The lower front of a factory robot needs a cover from one drive wheel round the nose to the other. 200 a year, indoors, and removable. Sizes in mm; heights from the floor, lengths ahead of the wheel axle.

- Base plate: 545 wide, front edge 380 ahead, corners R50, top at 33. M4 threads 257.5 to each side, 170 ahead.
- The cover above begins at height 158.
- Bracket nuts, M4: 170 to each side, height 106, behind the front face.
- Wheels: 160 diameter, axle at 80; they cut through the cover's plane and move 7 up and down. A guard of 222 diameter hides the edge round each wheel, and has an M3 screw 98.5 ahead at height 63.
- A charging block, 178 × 64, looks out in the middle at height 99.
- A rubber safety edge is bonded along the bottom up to height 51; its cable enters 69 to the left at height 45.

At 200 a year a press tool for a wrapped cover has little to earn its cost. I use 2 mm DC01, laser cut flat with all its holes, then bent and rolled to the base plate's 50 mm corners and powder coated.

One foot on each side turns inward on to the base plate. Its hole is 5.5 mm for an M4 screw, as are the two in the front face, so bending errors can be taken up when the skirt is fitted.

The wheel cut-outs have a radius of 92 mm. That leaves 12 mm round the wheel, and 5 mm when it has moved its 7 mm. The guard, at 111 mm radius, still laps the edge. A 4.2 mm hole on each side takes a clinch nut for the guard's screw, since 2 mm sheet is too thin to tap.

The charging block gets a window 1 mm larger all round. The top edge stops at 157 mm, for a 1 mm seam.

The model, in CadQuery:

```python
"""Front skirt."""

import math
import cadquery as cq

HALF_W, HALF_L, CORNER = 272.5, 380, 50
GAP, COVER_HOLE = 1, 5.5  # the seams between covers, and their wide holes for M4, take up the bending tolerance
SHEET = 2
CLEARANCE, BASE_T = 25, 8
FLOOR = CLEARANCE + BASE_T
SKIRT_FOOT = FLOOR + 2 * SHEET
FRONT_SKIRT_TOP = 158
TAB_W, TAB_IN, TAB_Y, BUMPER_LEAD_X, BUMPER_LEAD_Z = 30, 15, 170, 69, SKIRT_FOOT + 8  # the front safety edge's lead
FRONT_SCREW = (170, 106)
CHARGE_Z = 99
INSULATOR_L = 178
INSULATOR_W = 64
ARCH_R = 92
GUARD_SCREW_R = 100
GUARD_SCREW_ANGLES = (58, 122, 190, 350)
WHEEL_D = 160
AXLE = WHEEL_D / 2
CLINCH = {3: 4.2, 4: 5.4, 6: 8.7}  # holes for clinch nuts and standoffs
END = -55
INSIDE_R = CORNER - SHEET


def both(x, y):
    return [(x, y), (-x, y)]


def polar(r, angles):
    return [(r * math.cos(math.radians(a)), r * math.sin(math.radians(a))) for a in angles]


GUARD_SPOTS = polar(GUARD_SCREW_R, GUARD_SCREW_ANGLES)

# A cover rolled round the front, from y = END on both sides
skirt = (
    cq.Workplane("XY", origin=(0, 0, SKIRT_FOOT))
    .moveTo(-HALF_W, END)
    .lineTo(-HALF_W, -HALF_L + CORNER)
    .tangentArcPoint((CORNER, -CORNER))
    .lineTo(HALF_W - CORNER, -HALF_L)
    .tangentArcPoint((CORNER, CORNER))
    .lineTo(HALF_W, END)
    .lineTo(HALF_W - SHEET, END)
    .lineTo(HALF_W - SHEET, -HALF_L + CORNER)
    .tangentArcPoint((-INSIDE_R, -INSIDE_R))
    .lineTo(-HALF_W + CORNER, -HALF_L + SHEET)
    .tangentArcPoint((-INSIDE_R, INSIDE_R))
    .lineTo(-HALF_W + SHEET, END)
    .close()
    .extrude(FRONT_SKIRT_TOP - GAP - SKIRT_FOOT)
)

# The wheel arches and the holes of the guards' nuts
axle = cq.Workplane("YZ", origin=(0, 0, AXLE))
skirt = skirt.cut(axle.circle(ARCH_R).extrude(HALF_W, both=True))
skirt = skirt.cut(axle.pushPoints(GUARD_SPOTS).circle(CLINCH[3] / 2).extrude(HALF_W, both=True))

# A foot on each side that is screwed to the base plate
bend_x = HALF_W - 2 * SHEET
tip_x = bend_x - TAB_IN - 3
diagonal = math.sqrt(0.5)
tab = (
    cq.Workplane("XZ", origin=(0, -TAB_Y, 0))
    .moveTo(tip_x, FLOOR)
    .lineTo(bend_x, FLOOR)
    .threePointArc(
        (bend_x + 2 * SHEET * diagonal, SKIRT_FOOT - 2 * SHEET * diagonal),
        (HALF_W, SKIRT_FOOT),
    )
    .lineTo(HALF_W - SHEET, SKIRT_FOOT)
    .threePointArc(
        (bend_x + SHEET * diagonal, SKIRT_FOOT - SHEET * diagonal),
        (bend_x, FLOOR + SHEET),
    )
    .lineTo(tip_x, FLOOR + SHEET)
    .close()
    .extrude(TAB_W / 2, both=True)
    .edges("|Z")
    .fillet(3)
)
skirt = skirt.union(tab).union(tab.mirror("YZ"))
skirt = skirt.cut(
    cq.Workplane("XY", origin=(0, 0, FLOOR))
    .pushPoints(both(HALF_W - TAB_IN, -TAB_Y))
    .circle(COVER_HOLE / 2)
    .extrude(SHEET)
)

# The bumper's cable hole, the charging window and the screw holes
front = cq.Workplane("XZ", origin=(0, -HALF_L, 0))
skirt = skirt.cut(front.pushPoints([(BUMPER_LEAD_X, BUMPER_LEAD_Z)]).circle(7 / 2).extrude(-SHEET))
skirt = skirt.cut(
    front.pushPoints([(0, CHARGE_Z)])
    .rect(INSULATOR_L + 2 * GAP, INSULATOR_W + 2 * GAP)
    .extrude(-SHEET)
    .edges("|Y")
    .fillet(4 + GAP)
)
skirt = skirt.cut(front.pushPoints(both(*FRONT_SCREW)).circle(COVER_HOLE / 2).extrude(-SHEET))

result = skirt
```
